Upright plate that closes the deck's edge at each end of a 6 t cart.

- Datum: middle of its length and height.
- It stands between the deck above and a flange below, 102 apart, and between corner blocks at x ±880.
- Four 12 mm beam webs end on its back, at x ±396 and ±664.
- Lifting rings with M24 studs stand at x ±615, mid-height. Each screws into a threaded boss, 70 across, welded on behind.
- When the cart is lifted on two of its four rings, each takes 29.4 kN upward, 36 mm in front of the plate.
- Corner lamps, 166 x 72, show through at x ±792, mid-height.
- 60 are needed a year.

The rings decide the plate, and the lamps its ends. In 12 mm S355, 29.4 kN spread over the width of one boss gives 29,400 / (70 x 12) = 35 MPa on the way up to the deck. The pull also tips the boss, which leaves only 16 mm of plate above and below it to bend; a beam web stands close by. The stud passes a 26 mm hole, so only the boss needs a thread.

The blank is 1,760 x 102, laser-cut in one pass. At each end a notch, 175 long and 76 high, is open toward the corner block. It gives the lamp 2 mm above and below and at least 4 at its sides. Strips of 13 mm remain above and below for the welds to deck and flange, and the notch's inner corners have a radius of 6. Two 12 mm holes at x ±555 complete the plate.

The part in build123d (millimetres):

```python
"""End rim web, lying on its back: y is its height, and z runs from its back to its front."""

from build123d import *

WIDTH = 1850
HEIGHT = 750
SIDE = WIDTH / 2
TREAD_T = 6
DECK_T = 30
WEB_T = 12
DECK_TOP = HEIGHT - TREAD_T
DECK_Z = DECK_TOP - DECK_T
CLEAR = {3: 3.4, 4: 4.5, 5: 5.5, 6: 6.6, 8: 9, 10: 11, 12: 13.5, 16: 17.5, 20: 22, 24: 26}  # ISO 273 medium
RIM_Z = 600
CORNER = 45
RIM_WEB_Z = RIM_Z + WEB_T
RIM_H = DECK_Z - RIM_WEB_Z
RIM_MID = RIM_WEB_Z + RIM_H / 2
LIGHT_POCKET = 705
POCKET_H = 76
RIM_PIN_HOLE = (555, 680, 12)
SIDE_POCKET_Y, SIDE_POCKET_W = 1060, 110  # an opening that only the webs along the cart's sides have
RING_X = 615
CUT = Mode.SUBTRACT


def grid(xs, ys):
    return [(x, y) for x in xs for y in ys]


def both(v):
    return (-v, v)


def spaced(count, pitch, middle=0):
    return [middle + pitch * (k - (count - 1) / 2) for k in range(count)]


def window(x0, x1, y0, y1, r=0, mode=Mode.ADD):
    """A rectangle of the open sketch, by its edges."""
    with Locations(((x0 + x1) / 2, (y0 + y1) / 2)):
        RectangleRounded(abs(x1 - x0), abs(y1 - y0), r, mode=mode) if r else Rectangle(abs(x1 - x0), abs(y1 - y0), mode=mode)


def circles(points, d, mode=CUT):
    with Locations(*points):
        Circle(d / 2, mode=mode)


def rim_web(half, pocket, *rounds, side_pocket=False):
    with BuildPart() as part:
        with BuildSketch():
            Rectangle(2 * half, RIM_H)
            for s in (-1, 1):
                window(s * pocket, s * (half + 20), -POCKET_H / 2, POCKET_H / 2, 6, CUT)
            if side_pocket:
                window(*spaced(2, SIDE_POCKET_W, SIDE_POCKET_Y), *both(POCKET_H / 2), 6, CUT)
            for x, z, d in rounds:
                circles(grid(both(x), [z - RIM_MID]), d)
        extrude(amount=WEB_T)
    return part.part


result = rim_web(SIDE - CORNER, LIGHT_POCKET, RIM_PIN_HOLE, (RING_X, RIM_MID, CLEAR[24]))
```
